- Job: one of four posts that carry the two rails of a small laboratory gantry.
- Datum: centre of the post's foot, which stands on a 20 mm wide base member.
- Base joint: corner bracket on the inner face, one M5 screw 19 mm up.
- Rail joint: the rail lies against the outer face from 142 to 182 mm up. Its bracket sits on the front face, with one M5 screw 152 mm up. The rail is levelled at assembly, so this height must be adjustable.
- The rear posts also hold a cable clip on the outer face, 87 mm up.
- A carriage passes overhead: nothing above 215 mm.
- Load: when the gantry brakes at full drive force, 31 N along the rail on each post; weight is under 60 N.
- Dry laboratory; 80 a year.

Three neighbours screw to three different faces, and one of them must slide for levelling. A 20 x 20 T-slot profile in 6063-T6 gives a slot on every face, so the post needs no holes. It is sawn to length and nothing more.

The worst load is hard braking: 31 N × 152 mm = 4.7 N m. With a section modulus of about 720 mm³ that is 7 MPa, far below what the alloy bears. The section is thus chosen for its slots and for the 20 mm base member, not for strength.

The length is 210 mm. That covers the rail up to 182 mm and stays 5 mm under the overhead limit. The last 28 mm carry no load. The saw cut must be square, because the foot stands directly on the base member.

The part in CadQuery (millimetres):

```python
"""Leg."""

import cadquery as cq

CELL, CELL_R, CORE_D = 20, 1.5, 4.2
HALF = CELL / 2
SLOT_MOUTH, SLOT_VEE, SLOT_LIP, SLOT_WIDE, SLOT_FLOOR, SLOT_DEEP = 6.2, 0.9, 1.8, 11, 6, 5.9
LEG_L = 210


def mirrored(half):
    """A closed outline from its right half."""
    return half + [(-x, y) for x, y in reversed(half)]


slant = (SLOT_WIDE - SLOT_FLOOR) / 2
slot = cq.Workplane("XY").polyline(mirrored([
    (SLOT_MOUTH / 2 + SLOT_VEE, HALF),
    (SLOT_MOUTH / 2, HALF - SLOT_VEE),
    (SLOT_MOUTH / 2, HALF - SLOT_LIP),
    (SLOT_WIDE / 2, HALF - SLOT_LIP),
    (SLOT_WIDE / 2, HALF - SLOT_DEEP + slant),
    (SLOT_FLOOR / 2, HALF - SLOT_DEEP),
])).close().extrude(LEG_L)

result = (
    cq.Workplane("XY")
    .box(CELL, CELL, LEG_L, centered=(True, True, False))
    .edges("|Z")
    .fillet(CELL_R)
    .faces(">Z")
    .workplane()
    .hole(CORE_D)
)
for turn in (0, 90, 180, 270):
    result = result.cut(slot.rotate((0, 0, 0), (0, 0, 1), turn))
```
